The front end of a welding robot's forearm holds the bending wrist on both sides. Datum: the rear joint face on the roll axis; x forward, y left, z up.

- Forearm joint: M8 at y ±55, z −52 and 50; 6 mm dowels at y 0, z ±56.
- Wrist axis: along y at x 392. Within 53 mm of it the wrist fills y −71 to 36; farther out it reaches y 52. It bends 90° up and 135° down.
- Left bearing: 66 outside, y 39 to 47; reducer housing seated at y 61, eight M3 on 74.
- Right bearing: 65 outside, y −73.5 to −80.5.
- Two motors, 40 square and 128 long, lie across: shafts at x 127 facing left and x 77 facing right, both z 50. Belts run from them to the wrist axis.
- Torch cable: 50 mm clear passage on the roll axis, sealed from motors and belts.
- Also in the joint face: an acetal bush, 60 outside and 13.5 deep, on the roll axis, and a rubber seal, 52 wide and 14 high at z −42, for the five leads of motors and earth.

The whole must pass a 220 mm square opening. Joint moment: an estimated 330 N m in braking. Bend torque peaks at 43 N m. Build rate: 1,500 a year.

This piece sits far out on the arm, so it is aluminium A356. Gravity die casting gives a clean outside at 1,500 a year, and sand cores form neck, passage, motor room and the opening for the wrist. If the top and underside of the joint flange and neck were flat, they would lie along the die's pull for some 40 mm each side of the parting, and drag as it opens. So they slope by 1.2° to each side of a ridge at y 0, which takes off 0.8 mm at y ±40. That leaves 1.0° of draft even where the neck's underside also rises forward.

Both motors lie across the root, one behind the other, so their length sets the width. The sides are shallow trays for the belts, with rims at y 77 and −88 that covers close. Round eyes, 101 mm across, surround the bearing seats.

A cast wall of about 4 mm round the passage keeps spatter and wire dust off the belts. The inner faces are milled at y 37 and −72, so the 1 mm gap at each side of the wrist does not depend on where the core lay. Farther out, where the wrist is wider, it passes the cast left side at 2 mm. The right bearing is pressed in, but stays 0.3 mm off its shoulder, since the left one locates.

At the joint the screws stand 102 mm apart in height, and each carries 330 / 0.102 / 2 = 1.6 kN. Milling is from four sides.

The part in CadQuery (millimetres):

```python
"""Fork. The origin is on the roll axis, 690 behind the joint face, so x here is 690 more than in the brief.

B marks the drive that bends the wrist, on the left; T the one that turns the torch, on the right.
"""

import math
import cadquery as cq


def ring(diameter, count, start=0, at=(0, 0)):
    turns = [math.radians(start + 360 * k / count) for k in range(count)]
    return [(at[0] + diameter / 2 * math.cos(t), at[1] + diameter / 2 * math.sin(t)) for t in turns]


def grid(us, vs):
    return [(u, v) for u in us for v in vs]


def disc(diameter, at=(0, 0)):
    return [(*at, diameter / 2)]


def corners(*points):
    """The outline of an anticlockwise polygon (u, v, corner radius)."""
    circles = []
    for before, (u, v, r), after in zip(points[-1:] + points[:-1], points, points[1:] + points[:1]):
        a, b = (cq.Vector(p[0] - u, p[1] - v, 0).normalized() for p in (before, after))
        centre = cq.Vector(u, v, 0) + (a + b) * (r / abs(a.cross(b).z))
        circles.append((centre.x, centre.y, math.copysign(r, b.cross(a).z)))
    return circles


def oblong(u0, u1, v0, v1, r):
    return corners((u0, v0, r), (u1, v0, r), (u1, v1, r), (u0, v1, r))


def inset(outline, by):
    return [(u, v, r - by) for u, v, r in outline]


def belt_centres(teeth, small, large):
    spare, step = (teeth - (small + large) / 2) * BELT_PITCH, (large - small) * BELT_PITCH / math.pi
    return (spare + math.sqrt(spare**2 - 2 * step**2)) / 4


FOREARM = 1082
PASSAGE = 50  # clear bore for the torch cable
DRAFT = 1.2
STOCK = 3  # on the machined faces of castings
TIGHT = 0.02  # a pressed seat is this much over its bore
PITCH = {3: 0.5, 4: 0.7, 5: 0.8, 6: 1, 8: 1.25, 10: 1.5, 12: 1.75, 16: 2}
SMALL_ZERO_PIN = 4
TUBE_X = (322, 690)
LEAD_SEAL_Z = -42
LEAD_WINDOW = oblong(-26, 26, LEAD_SEAL_Z - 7, LEAD_SEAL_Z + 7, 5.5)
FORK_SCREWS = grid((-55, 55), (-52, 50))
FORK_DOWELS = [(0, -56), (0, 56)]
FALL = math.tan(math.radians(DRAFT))  # the top and underside of joint flange and neck slope so much to each side of the parting at y 0, to leave the die
JOINT_FLANGE = corners((-66, -60, 12), (-40, 40 * FALL - 77, 20), (0, -77, 0), (40, 40 * FALL - 77, 20), (66, -60, 12), (66, 58, 12), (44, 68 - 44 * FALL, 20), (0, 68, 0), (-44, 68 - 44 * FALL, 20), (-66, 58, 12))
WRIST_AT = (FOREARM, 0)
FORK_SIDE = [(742, -16, 18), (905, -834, -800), (*WRIST_AT, 52), (868, -318, 400), (742, 64, 18)]
FORK_LEFT = 77
FORK_RIGHT = -88
FORK_INNER = (37, -72)  # the faces that the wrist lies between
BELT_PITCH = 3
B_BELT, T_BELT = (200, 20, 20), (251, 16, 60)  # teeth of belt, motor pulley and driven pulley
WRIST_MOTOR_Z = 50
B_MOTOR, T_MOTOR = ((FOREARM - math.sqrt(belt_centres(*belt) ** 2 - WRIST_MOTOR_Z**2), WRIST_MOTOR_Z) for belt in (B_BELT, T_BELT))
B_FLOOR, T_FLOOR = 61, -72  # seats of the motor plates
FORK_EARTH = (765, -12)
MOTOR_ROOM = oblong(738, 846, 10, 72, 6)
MOTOR_PLATE_SLOTS = grid((-11, 11), (-47,))
B_PLATE_SCREWS, T_PLATE_SCREWS = ([(x + u, z + v) for u, v in MOTOR_PLATE_SLOTS] for x, z in (B_MOTOR, T_MOTOR))
FORK_COVER_SCREWS = [(730, 56), (730, -8), (800, -28), (900, -28), (1000, -33.5), (800, 76), (900, 74.5), (1000, 59.5), *ring(92, 1, 55, WRIST_AT), *ring(92, 1, -55, WRIST_AT)]
B_HOUSING_SCREWS = ring(74, 8, 22.5)
B_ZERO = -37  # from the wrist axis; a gauge pin through wrist and fork sets the bend to zero
B_BOSS_D = 98
B_VENT_Y = 50
CHEEK_BEARING, CHEEK_BEARING_Y, CHEEK_FLOAT = (50, 65, 7), 73.5, 0.3  # along -y; its outer ring is pressed in and stays 0.3 off the fork's shoulder


def point(side, level, u=0, v=0):
    return {"X": (level, u, v), "Y": (u, level, v), "Z": (u, v, level)}[side[-1]]


def outward(side):
    return -1 if side[0] == "-" else 1


def spot(side, level, u=0, v=0):
    """A place on a face, with z out of it and x along u."""
    return cq.Location(cq.Plane(point(side, level, u, v), point(side, 0, 1), point(side, outward(side))))


def arcs(outline):
    """Start, middle and end of the arc that each circle gives to an outline."""
    normals = [math.atan2(b[1] - a[1], b[0] - a[0]) - math.acos((a[2] - b[2]) / math.dist(a[:2], b[:2])) for a, b in zip(outline, outline[1:] + outline[:1])]
    out = []
    for (u, v, r), first, last in zip(outline, normals[-1:] + normals[:-1], normals):
        turn = (last - first) % math.tau if r > 0 else -((first - last) % math.tau)
        out.append([(u + r * math.cos(first + f * turn), v + r * math.sin(first + f * turn)) for f in (0, 0.5, 1)])
    return out


def rim(outline, side, level):
    plane = cq.Workplane({"X": "YZ", "Y": "XZ", "Z": "XY"}[side[-1]], origin=point(side, level))
    if len(outline) == 1:
        u, v, r = outline[0]
        return plane.moveTo(u, v).circle(r)
    bends = arcs(outline)
    path = plane.moveTo(*bends[0][0])
    for (start, middle, end), following in zip(bends, bends[1:] + bends[:1]):
        if math.dist(start, end) > 1e-5:
            path = path.threePointArc(middle, end)
        path = path.lineTo(*following[0])
    return path.close()


def prism(outline, side, start, end):
    length = start - end if side[-1] == "Y" else end - start  # the normal of XZ is -y
    return rim(outline, side, start).extrude(length)


def rod(d, side, start, end, at=(0, 0)):
    return prism(disc(d, at), side, start, end)


def loft(*rims):
    return cq.Workplane(obj=cq.Solid.makeLoft([r.val() for r in rims], True))


def mound(outline, side, start, end, draft=DRAFT):
    """A drafted body: full size at start, smaller at end."""
    lean = abs(end - start) * math.tan(math.radians(draft))
    return loft(rim(outline, side, start), rim(inset(outline, lean), side, end))


def spun(points):
    """A body of revolution about z through (radius, z)."""
    return cq.Workplane("XZ").polyline(points).close().revolve(360, (0, 0, 0), (0, 1, 0)).val()


def skim(side, level, outline, height=4):
    """What a machined flat takes away."""
    return [prism(outline, side, level, level + outward(side) * height).val()]


def bore(side, level, d, depth, at=(0, 0), lead=0):
    """What a bore takes away, with its lead-in."""
    r = d / 2
    mouth = [(r, -lead), (r + lead + 0.2, 0.2)] if lead else [(r, 0.2)]
    return [spun([(0, -depth), (r, -depth), *mouth, (0, 0.2)]).moved(spot(side, level, *at))]


def holes(side, level, points, d, depth, kind="clear", head=0, sink=0):
    """What clear, tapped or reamed holes take away."""
    r = d / 2
    drilled = depth + {"clear": 0, "reamed": 1, "tapped": 2 * PITCH.get(d, 0)}[kind]
    core = r - {"clear": 0, "reamed": 0.1, "tapped": PITCH.get(d, 0) / 2}[kind]
    floor = [(0, -drilled - core * math.tan(math.radians(20))), (core, -drilled)]
    wall = [(core, -depth), (r, -depth)] if core < r else []
    mouth = [(r, 0), (head / 2, 0), (head / 2, sink + 0.2), (0, sink + 0.2)] if head else [(r, 0.2), (0, 0.2)]
    hole = spun(floor + wall + mouth)
    return [hole.moved(spot(side, level, *p)) for p in points]


FORK_CUTS = [
    *skim("+Y", FORK_LEFT, oblong(715, 1140, -60, 90, 3)),  # left face
    *skim("+Y", B_FLOOR, oblong(B_MOTOR[0] - 26, B_MOTOR[0] + 26, -10, 71, 5)),  # motor B seat
    *skim("+Y", B_FLOOR, disc(83, WRIST_AT)),  # housing B seat
    *bore("+Y", B_FLOOR, 66, 22, WRIST_AT, 0.5),  # bearing B seat
    *bore("+Y", 39, 61, 6, WRIST_AT),  # bearing B shoulder
    *holes("+Y", B_FLOOR, [(FOREARM + u, v) for u, v in B_HOUSING_SCREWS], 3, 8, "tapped"),  # housing B screws
    *holes("+Y", B_FLOOR, B_PLATE_SCREWS, 6, 10, "tapped"),  # plate B screws
    *holes("+Y", B_FLOOR, [(FOREARM + B_ZERO, 0)], SMALL_ZERO_PIN, 25, "reamed"),  # zero pin B
    *holes("+Y", B_FLOOR + 1, [FORK_EARTH], 5, 9, "tapped", 14, 2),  # earth screw
    *holes("+Y", FORK_LEFT, FORK_COVER_SCREWS, 4, 9, "tapped"),  # left cover screws
    *skim("-Y", FORK_RIGHT, oblong(715, 1140, -60, 90, 3)),  # right face
    *skim("-Y", T_FLOOR, oblong(T_MOTOR[0] - 26, T_MOTOR[0] + 26, -10, 71, 5), 11),  # motor T seat
    *bore("-Y", -82, CHEEK_BEARING[1] - TIGHT, 82 - CHEEK_BEARING_Y + CHEEK_FLOAT, WRIST_AT),  # bearing T seat
    *bore("-Y", CHEEK_FLOAT - CHEEK_BEARING_Y, 61, 6, WRIST_AT),  # bearing T shoulder
    *holes("-Y", T_FLOOR, T_PLATE_SCREWS, 6, 10, "tapped"),  # plate T screws
    *holes("-Y", FORK_RIGHT, FORK_COVER_SCREWS, 4, 9, "tapped"),  # right cover screws
    *skim("-X", TUBE_X[1], oblong(-70, 70, -90, 75, 3)),  # joint face
    *bore("-X", TUBE_X[1], 60, 14, lead=0.5),  # tube bush seat
    *skim("-X", TUBE_X[1] + 18, LEAD_WINDOW, 19),  # lead window
    *holes("-X", TUBE_X[1], FORK_SCREWS, 8, 19, "tapped"),  # joint screws
    *holes("-X", TUBE_X[1], FORK_DOWELS, 6, 8, "reamed"),  # joint dowels
    *skim("+X", FOREARM - B_BOSS_D / 2 - 1, oblong(*FORK_INNER[::-1], -61, 61, 11), B_BOSS_D + 2),  # inner faces
]
FORK_TAPS = [
    *holes("+Z", B_BOSS_D / 2, [(FOREARM, B_VENT_Y)], 5, 8, "tapped"),  # grease vent B
    *holes("+Z", B_BOSS_D / 2, [(FOREARM, B_VENT_Y)], 3, 17),  # its way
]


def opening(wall):
    """The opening between the sides, larger by a wall."""
    gap = lambda x: [(x + 56, -2, 56), (990, -55, 20), (1200, -55, 20), (1200, 34, 20)]
    return loft(*(rim(inset(gap(x), -wall), "Z", z) for x, z in ((812, -56), (882, 86))))


def fork_casting():
    neck = corners((-70, -22, 14), (-52, 52 * FALL - 33, 14), (0, -33, 0), (52, 52 * FALL - 33, 14), (70, -22, 14), (70, 50, 14), (44, 70 - 44 * FALL, 14), (0, 70, 0), (-44, 70 - 44 * FALL, 14), (-70, 50, 14))
    rooms = (
        prism(corners((796, -23, 6), (858, -23, 6), (900, 70, 6), (796, 70, 6)), "Y", -72, 47)
        .cut(opening(8))
        .union(prism(MOTOR_ROOM, "Y", -82, B_FLOOR + 3))
        .union(prism(oblong(742, 812, -23, 20, 6), "Y", -58, 47))
        .union(loft(rim(oblong(-42, 42, -58, 55, 16), "X", 706), rim(oblong(-56, 50, -29, 58, 16), "X", 760)))  # hollow of the neck
    )
    # the wall that shuts the passage off from motors and belts
    duct = (
        rod(PASSAGE + 9, "X", 700, 900)
        .union(rod(68, "X", 700, 709))
        .union(prism(oblong(738, 900, -20, 20, 8), "Z", -60, -15))
    )
    return (
        mound(FORK_SIDE, "Y", 0, FORK_LEFT + STOCK)
        .union(mound(FORK_SIDE, "Y", 0, FORK_RIGHT - STOCK, draft=1.05))
        .cut(opening(0))  # the opening between the sides
        .union(loft(rim(JOINT_FLANGE, "X", TUBE_X[1] - STOCK), rim(JOINT_FLANGE, "X", TUBE_X[1] + 10), rim(neck, "X", 775)))
        .union(mound(disc(B_BOSS_D, WRIST_AT), "Y", 56, FORK_INNER[0] - STOCK, draft=2))  # boss of reducer B
        .union(mound(disc(B_BOSS_D, WRIST_AT), "Y", -77, FORK_INNER[1] + STOCK, draft=2))
        .cut(mound(inset(FORK_SIDE, 9.5), "Y", FORK_LEFT + 4, B_FLOOR + 2, draft=2))  # belt rooms
        .cut(mound(inset(FORK_SIDE, 9.5), "Y", FORK_RIGHT - 4, -81, draft=2))
        .cut(rooms.cut(duct))
        .cut(rod(PASSAGE + 1, "X", TUBE_X[1] - 10, 900))  # passage of the torch cable
        .cut(rod(55, "Y", FORK_RIGHT, FORK_LEFT, WRIST_AT))
    )


result = fork_casting().cut(cq.Workplane().newObject(FORK_CUTS + FORK_TAPS))
```
